A servo motor drives the elbow of a robot arm through one pair of spur gears in oil, followed by an 81 to 1 reducer. The wheel is fixed; design the gear on the motor's shaft. 200 a year.

Distances run from the motor's mounting face along its shaft:
- Shaft 16 mm, ending at 30 mm, with a 5 mm wide key and a 20 mm shoulder at 4 mm. A screw in the shaft's end can clamp what stands beyond it.
- Wheel: module 1.5, 48 teeth, 20° pressure angle, from 20 to 32 mm. The axes are 60 mm apart.
- The gear goes in with the motor through a 55 mm bore.
- Nothing may stand beyond 35 mm, apart from the clamping parts.

Peak torque is 6.3 N m, both ways, at up to 3,450 rpm. The joint positions a torch, so the teeth must keep their fit for years.

The centre distance fixes the tooth count: 2 × 60 / 1.5 − 48 = 32 teeth. Its tip diameter is 51 mm and passes the 55 mm bore with 2 mm all round.

The teeth run from 19 to 33 mm, 1 mm wider than the wheel on each side, so a small endwise error costs no contact. A 30 mm hub carries them out from the shoulder at 4 mm. The gear ends 3 mm beyond the shaft, so the end screw clamps the gear and not the shaft.

The peak tooth force is 6.3 / 0.024 = 263 N, which is modest. Wear and the pitch-line speed of 8.7 m/s decide the steel: 16MnCr5, turned, broached for the key, hobbed and case-hardened. Hardening distorts, so bore and flanks are ground afterwards to run true. The teeth are thinned by 0.06 mm for backlash.

The model, in build123d:

```python
"""Elbow pinion."""

import math
from typing import NamedTuple
from build123d import *

CUT, KEEP = Mode.SUBTRACT, Mode.INTERSECT
ABOVE = Rot(0, 0, 0)
NEAR = Rot(90, 0, 0)
FAR = Rot(-90, 0, 0)


class Motor(NamedTuple):
    name: str
    frame: float
    length: float
    flange: float
    cap: float
    pilot: float
    pilot_h: float
    pcd: float
    screw: float
    shaft: float
    shaft_l: float
    end_screw: float
    grams: float
    sockets: tuple


class Gear(NamedTuple):
    module: float
    teeth: int
    start: float
    end: float
    profile: list


def polar(r, angle):
    return r * math.cos(math.radians(angle)), r * math.sin(math.radians(angle))


def lift(z):
    return Pos(0, 0, z)


KEY_W = {22: 6, 16: 5, 11: 4, 8: 2}
KEYWAY_TO = {22: 13.8, 16: 10.3, 11: 7.3, 8: 5}
MOTOR_80 = Motor("AC servo motor 200 V 750 W 2.4 N m, 6000 rpm at most, 80 frame, 24 V brake, absolute encoder", 80, 122, 8, 24, 70, 3, 90, 6, 16, 30, 5, 2900,
                 (Pos(10, 51, -86) * FAR, Pos(-10, 51, -86) * FAR))
ELBOW_PINION = Gear(1.5, 32, 19, 33, [(8, 4, -0.5), (15, 4, -0.5), (15, 19, 1.5), (25.5, 19, -0.5), (25.5, 33, -0.5), (8, 33)])
BACKLASH = 0.06


def outline(corners):
    """A closed outline. A third number rounds its corner, or bevels it if it is negative."""
    with BuildSketch() as flat:
        with BuildLine():
            Polyline([c[:2] for c in corners], close=True)
        make_face()
        for x, y, size in (c for c in corners if len(c) > 2):
            corner = flat.vertices().sort_by_distance((x, y, 0))[0]
            if size > 0:
                fillet(corner, size)
            else:
                chamfer(corner, -size)
    return flat.sketch


def oblong(x0, x1, y0, y1, corner=0):
    return outline([(x, y, corner)[:3 if corner else 2] for x, y in ((x0, y0), (x1, y0), (x1, y1), (x0, y1))])


def prism(sketch, z0, z1, at=ABOVE, mode=Mode.ADD):
    extrude(at * lift(z0) * sketch, amount=z1 - z0, mode=mode)


def turned(profile, at=ABOVE, mode=Mode.ADD):
    """Revolves corners (r, z) about the z of at."""
    revolve(at * NEAR * outline(profile), Axis.Z.located(at), mode=mode)


def keyway(bore, z0, z1):
    prism(oblong(0, KEYWAY_TO[bore], -KEY_W[bore] / 2, KEY_W[bore] / 2), z0, z1, mode=CUT)


def toothed(g):
    """The outline of a 20 degree involute gear, with a tooth on x."""
    pitch = g.module * g.teeth / 2
    base, root, tip = pitch * math.cos(math.radians(20)), pitch - 1.25 * g.module, pitch + g.module + 0.1

    def half(r):
        roll, mesh = math.acos(min(base / r, 1)), math.radians(20)
        return math.degrees((math.pi * g.module / 2 - BACKLASH) / (2 * pitch) + math.tan(mesh) - mesh - math.tan(roll) + roll)

    radii = [root + (tip - root) * k / 5 for k in range(6)]
    with BuildSketch() as teeth:
        with BuildLine():
            edges = []
            for a in (k * 360 / g.teeth for k in range(g.teeth)):
                up, down = ([Vector(polar(r, a + side * half(r))) for r in radii] for side in (-1, 1))
                edges += [Edge.make_spline(up), Edge.make_line(up[-1], down[-1]), Edge.make_spline(down),
                          Edge.make_three_point_arc(down[0], polar(root, a + 180 / g.teeth), polar(root, a + 360 / g.teeth - half(root)))]
            add(edges)
        make_face()
    return teeth.sketch


g = ELBOW_PINION
m = MOTOR_80

with BuildPart() as pinion:
    turned(g.profile)
    keyway(m.shaft, 0, g.end)
    prism(toothed(g), -10, 100, mode=KEEP)

result = pinion.part
```
